Inside a sealed camera head, one part has to hold the roll motor and a slip ring at the right distance from each other. Datum: the roll axis; x sideways, y up.

- Gear motor, 16 mm, behind the part at y 27.5: pilot 6 mm, 2 high, and two M2 threads at x ±5.5 from its own axis. Its pinion drives a gear on the roll axis, module 1. The pinion's far end runs in a bearing ahead of the part, in the wall that also carries the roll axis's bearing and the posts.
- Slip ring, behind the part on the roll axis: flange 23.5, with holes for M2.5 screws at x ±9.2. A soft tube, 6.6 at its thickest, passes forward from it.
- A 4 × 3 mm Hall switch on the front at y 14.5; its lead passes through nearby.
- Two M3 posts at x ±16, y 26 carry everything.

The room is 42 wide with 8.5 corners, and runs from y −12.5 up to a circuit board at y 38. The motor reacts with up to 0.56 N m. Dry gas. 120 a year.

All the interfaces lie on two parallel faces, so a flat plate does it. I cut it by laser from 3 mm 5052 sheet, which needs no tool. The torque is small: 0.56 N m over posts 32 mm apart is 18 N on each.

The outline is 40 wide at the motor and narrows to 26 at the bottom, because the room's corners are round there. It ends at y 37, a millimetre below the board.

The 27.5 mm between the roll axis and the motor sets the gear mesh, and the wall with the two bearings holds it. The plate can't: its 3.4 mm post holes let it shift 0.2 mm each way on the M3 screws. So those screws are tightened only once the pinion is in its bearing. The holes that place the motor and the slip ring are drilled in a jig after cutting, because the four screw holes among them are narrower than the sheet is thick, and a laser leaves such holes rough. The pilot hole is 6.1. The slip ring's two holes are threaded M2.5, so it comes off from behind without nuts. A 9 mm hole lets the soft tube turn freely, and a 4 mm hole beside the switch takes its lead in a rubber bush.

The model, in CadQuery:

```python
"""Roll motor plate."""

import cadquery as cq

CLEAR = {2: 2.4, 2.5: 2.9, 3: 3.4, 4: 4.5, 5: 5.5, 6: 6.6}  # ISO 273 clearance holes
HEAD_MODULE = 1
PINION_TEETH = 17
ROLL_TEETH = 38
ROLL_MOTOR_Y = HEAD_MODULE * (PINION_TEETH + ROLL_TEETH) / 2
HEAD_MOTOR = dict(d=16, gear=15, can=20, encoder=5, pilot=6, pcd=11, holes=2, thread=2, shaft=3, flat=2.5, reach=15)
ROLL_PLATE_T = 3
ROLL_POSTS = ((16, 26), (-16, 26))
SLIP_RING_SCREWS = ((9.2, 0), (-9.2, 0))
HOME_R = 14.5
SLEEVE_ROOM = 8
HOME_LEAD = (-7.5, HOME_R)

motor_screws = [(x, ROLL_MOTOR_Y) for x in (HEAD_MOTOR["pcd"] / 2, -HEAD_MOTOR["pcd"] / 2)]

plate = (
    cq.Workplane("XY")
    .polyline([(13, -11), (20, 14), (20, 37), (-20, 37), (-20, 14), (-13, -11)])
    .close()
    .extrude(ROLL_PLATE_T)
    .edges("|Z")
    .fillet(4)
)

plate = (
    plate.faces(">Z")
    .workplane(origin=(0, 0, 0))
    .pushPoints([(0, 0)])
    .hole(SLEEVE_ROOM + 1)
    .pushPoints([(0, ROLL_MOTOR_Y)])
    .hole(HEAD_MOTOR["pilot"] + 0.1)
    .pushPoints(motor_screws)
    .hole(CLEAR[2])
    .pushPoints(ROLL_POSTS)
    .hole(CLEAR[3])
    .pushPoints(SLIP_RING_SCREWS)
    .hole(2.5)
    .pushPoints([HOME_LEAD])
    .hole(4)  # the home switch's lead
)

result = plate
```
